- Front end of a plug-in battery case for a toy drone. It holds the contact board and leaves its contacts open to the drone's springs.
- Datum: centre of the front face, z into the pack; mm.
- Sleeve: ABS, starts at z 1.8, about 20.6 × 8.6 outside, wall 1.1. Its end carries a welding ridge, and the two must line up.
- Board: 16.6 × 6, 0.8 thick, round-cornered, front at z 1.3.
- Four contacts on it: each 1.4 × 3.8, at 2 mm pitch, faces at z 0.5.
- Springs press on the contacts with 1.6 N in all. The face also strikes the end of the bay when the pack is pushed home.
- Output: 200,000 a year.

The cap has to weld to the sleeve, so it is ABS, moulded in a tool that parts at the seam.

One window of 8.2 × 4.4 mm clears all four contacts, which together cover 7.4 × 3.8 mm. The contacts stay 0.5 mm behind the front face, so a flat metal object laid across the pack does not bridge them.

Behind the window a pocket of 16.8 × 6.2 mm seats the board at 1.3 mm, with 0.1 mm of play a side. The wall round the window sets the board's place and keeps it from moving forward. The springs push the other way, off the seat and toward the cell, so the board is glued to the seat. About 59 mm² of it bears on the wall, and 1.6 N pulls on that glue with only 0.03 MPa.

Lips 0.8 mm long enter the sleeve with 0.05 mm of play and line up the weld. They stand only at the two rounded ends, which leaves the middle free for the board. The front face is sunk by 0.15 mm inside a rim and round two discs, so the rim meets the bay's end first.

The part in CadQuery (millimetres):

```python
"""Pack front cap."""

import math
import cadquery as cq

FINE_DRAFT = 0.5
PACK_W, PACK_H, PACK_R, PACK_L, PACK_CAP_L = 21, 9, 3.7, 30, 1.8
PACK_WINDOW = (8.2, 4.4)
PLUG_MARK_D = 2.6
PLUG_MARK_X = 7.2
FACE_RIM = 0.8
FACE_SINK = 0.15
PACK_WALL, PACK_FACE = 1.1, 1.3
LIP_L = 0.8
LIP_PLAY = 0.05
CATCH_AT = 24.2
PACK_BOARD, PACK_BOARD_R = (16.6, 6), 2.4


def tan(degrees):
    return math.tan(math.radians(degrees))


def rounded_rect(width, height, radius):
    return cq.Sketch().rect(width, height).vertices().fillet(radius).reset()


def pack_section(z, depth=0):
    """The pack's outline at z, so deep under its outside, which is widest at z = CATCH_AT."""
    less = depth + abs(z - CATCH_AT) * tan(FINE_DRAFT)
    return rounded_rect(PACK_W - 2 * less, PACK_H - 2 * less, PACK_R - less)


def pack_body(z0, z1, depth=0):
    """A length of the pack's outside, in front of CATCH_AT; or of the surface so deep under it."""
    sections = [pack_section(z, depth).moved(cq.Location((0, 0, z))) for z in (z0, z1)]
    return cq.Workplane("XY").placeSketch(*sections).loft(ruled=True)


def pack_room(z0, z1, depth=PACK_WALL):
    """The inside of the pack, which widens all the way to the rear"""
    return (
        cq.Workplane("XY", origin=(0, 0, z1))
        .placeSketch(pack_section(z1, depth))
        .extrude(z0 - z1, taper=FINE_DRAFT)
    )


def make_pack_front_cap():
    cap = pack_body(0, PACK_CAP_L).faces("<Z").edges().chamfer(0.3)

    # lips at both round ends, which locate the sleeve
    lips = pack_room(PACK_CAP_L, PACK_CAP_L + LIP_L, PACK_WALL + LIP_PLAY).cut(
        cq.Workplane("XY").box(2 * PLUG_MARK_X, PACK_H, PACK_L)
    )
    cap = cap.union(lips).faces(">Z").edges("not %LINE").chamfer(0.2)

    # seat of the board
    seat = (
        cq.Workplane("XY", origin=(0, 0, PACK_FACE))
        .placeSketch(rounded_rect(PACK_BOARD[0] + 0.2, PACK_BOARD[1] + 0.2, PACK_BOARD_R + 0.1))
        .extrude(PACK_CAP_L)
    )
    window = cq.Workplane("XY").placeSketch(rounded_rect(*PACK_WINDOW, 0.3)).extrude(PACK_FACE)

    # the face lies within a rim, round two discs
    face = (
        rounded_rect(PACK_W - 2 * FACE_RIM, PACK_H - 2 * FACE_RIM, PACK_R - FACE_RIM)
        .push([(-PLUG_MARK_X, 0), (PLUG_MARK_X, 0)])
        .circle(PLUG_MARK_D / 2, mode="s")
        .reset()
    )
    sink = cq.Workplane("XY").placeSketch(face).extrude(FACE_SINK)

    return cap.cut(seat).cut(window).cut(sink)


result = make_pack_front_cap()
```
